Positions: x from the head's middle, y rearward from its front face, z above the bench; mm.
- Job: close the front, top and sides of an autosampler's drive head against acid splashes.
- Steel floor: 530 wide, underside at z 75, front edge at y 7. It takes four M3 screws from below at y 14, x -215, -90, 60 and 215.
- The base below ends at z 69, with an 8 mm hole under each of those screws. Two pads 16 across, at y 32, x -258 and 246, rise from it to the floor.
- Rear panel: 542 wide, top at z 273, upper corners R24.5, outer face at y 123.
- A 22 square arm passes through the front at z 202 and travels from x -230 to 194. A flag 9 wide travels with it, 27.5 to its right.
- Inside, a splash shield reaches forward to y 5 and the drives reach x 268.
- A lamp shines forward at x 259, z 225, through a lens with a 5 neck and a 7 head.
- 1,000 a year for five years.

Five thousand identical shells with rounded, wipeable edges justify a mould, so I choose ABS with a 3.5 mm wall. The shell is 551 wide, 125 deep and 209 high, with R28 top corners and R19 front edges. It is open at the rear for the core, and its outside drafts by 0.7 degrees toward the front.

The underside is open too, behind a 22 mm deep lip. That opening widens rearward by 3 degrees a side, so core and cavity close on a slope instead of rubbing. The lip is thin, with four 14 mm lands that rise to the steel floor, so the screws clamp solid material. Their holes lie across the mould's draw and are drilled afterwards.

The arm's slot is 494 x 30: 4 mm above and below the arm, 6 beyond it at the left and about 20 beyond the flag at the right. The lens sits in a shallow counterbore.

CAD program (CadQuery, mm):

```python
"""Cover."""

import math
import cadquery as cq

CLEAR = {3: 3.4, 4: 4.5, 5: 5.5, 6: 6.6}
INSIDE_R = 2
SHUT_OFF, SILL_END = 3, 0.5  # the opening under the cover widens rearward at this angle, between sills that end so wide
COVER_W, COVER_D, COVER_LOW, COVER_TOP, COVER_R, COVER_EDGE, COVER_WALL, COVER_DRAFT = 551, 125, 69.5, 278.5, 28, 19, 3.5, 0.7
ARM_Z, SLOT_W, SLOT_H, SLOT_R = 202, 494, 30, 5
LAMP_X, LAMP_Z, LAMP_D, LENS_D, LENS_SEAT = 259, 225, 5, 7, 1.5
LIP_D, LIP_T, LAND_W, COVER_SCREWS = 22, 3, 14, [(x, 14) for x in (-215, -90, 60, 215)]
FLOOR_LOW = 75
FLOOR_FRONT = 7


def front_plane(y):
    """A workplane in x and z at that depth; it extrudes toward the front."""
    return cq.Workplane("XZ", origin=(0, y, 0))


def cover_body(inset, low):
    """The cover as a solid, set in from the outside, down to the height low at its rear."""
    half, top, radius = COVER_W / 2 - inset, COVER_TOP - inset, COVER_R - inset
    body = (
        front_plane(COVER_D)
        .moveTo(-half, low)
        .lineTo(half, low)
        .lineTo(half, top - radius)
        .tangentArcPoint((half - radius, top), relative=False)
        .lineTo(radius - half, top)
        .tangentArcPoint((-half, top - radius), relative=False)
        .close()
        .extrude(COVER_D - inset, taper=COVER_DRAFT)
    )
    body = body.faces("<Y").edges("not <Z").fillet(COVER_EDGE - inset)
    if inset:
        body = body.faces("<Z").edges("not >Y").fillet(INSIDE_R)
    return body


def underside(inner_width, depth, low):
    """The open bottom of the cover, behind its lip. It is a wedge, so that the mould's core meets the cavity on a slope all round."""
    half, reach = inner_width / 2 - SILL_END, LIP_D / 2 + (depth - LIP_D) * math.tan(math.radians(SHUT_OFF))
    return (
        front_plane(depth)
        .center(0, low)
        .rect(2 * half, 2 * reach)
        .extrude(depth - LIP_D, taper=SHUT_OFF)
        .faces("<Y")
        .edges("|Z")
        .fillet(INSIDE_R)
    )


COVER_SLOPE, COVER_SILL = math.tan(math.radians(COVER_DRAFT)), COVER_LOW + LIP_T  # the top of lip and sills, at the rear


def cover_lands():
    """Lands that bear on the floor, drawn at their wide front end."""
    top = FLOOR_LOW - (LIP_D - FLOOR_FRONT) * COVER_SLOPE
    length = LIP_D - COVER_WALL / 2
    spread = length * COVER_SLOPE
    return (
        cq.Workplane("ZX", origin=(0, COVER_WALL / 2, 0))
        .pushPoints([((COVER_SILL + top) / 2, x) for x, _ in COVER_SCREWS])
        .rect(top - COVER_SILL + 2 * spread, LAND_W + 2 * spread)
        .extrude(length, taper=COVER_DRAFT)
    )


def cover_moulding():
    cover = cover_body(0, COVER_LOW).cut(cover_body(COVER_WALL, COVER_SILL))
    cover = cover.cut(underside(COVER_W - 2 * COVER_WALL, COVER_D, COVER_LOW))
    cover = cover.union(cover_lands())  # between the lands the lip is thin, so that the front doesn't sink over it
    slot = (
        cq.Workplane("ZX", origin=(0, 0, ARM_Z))
        .placeSketch(cq.Sketch().rect(SLOT_H, SLOT_W).vertices().fillet(SLOT_R))
        .extrude(COVER_WALL + 1, taper=2)
    )
    return (
        cover.cut(slot)
        .copyWorkplane(front_plane(0))
        .pushPoints([(LAMP_X, LAMP_Z)])
        .cboreHole(LAMP_D + 0.1, LENS_D + 0.1, LENS_SEAT, depth=2 * COVER_WALL)
    )


screw_holes = (
    cq.Workplane("XY", origin=(0, 0, COVER_LOW))
    .pushPoints(COVER_SCREWS)
    .circle(CLEAR[3] / 2)
    .extrude(7)
)

result = cover_moulding().cut(screw_holes)
```
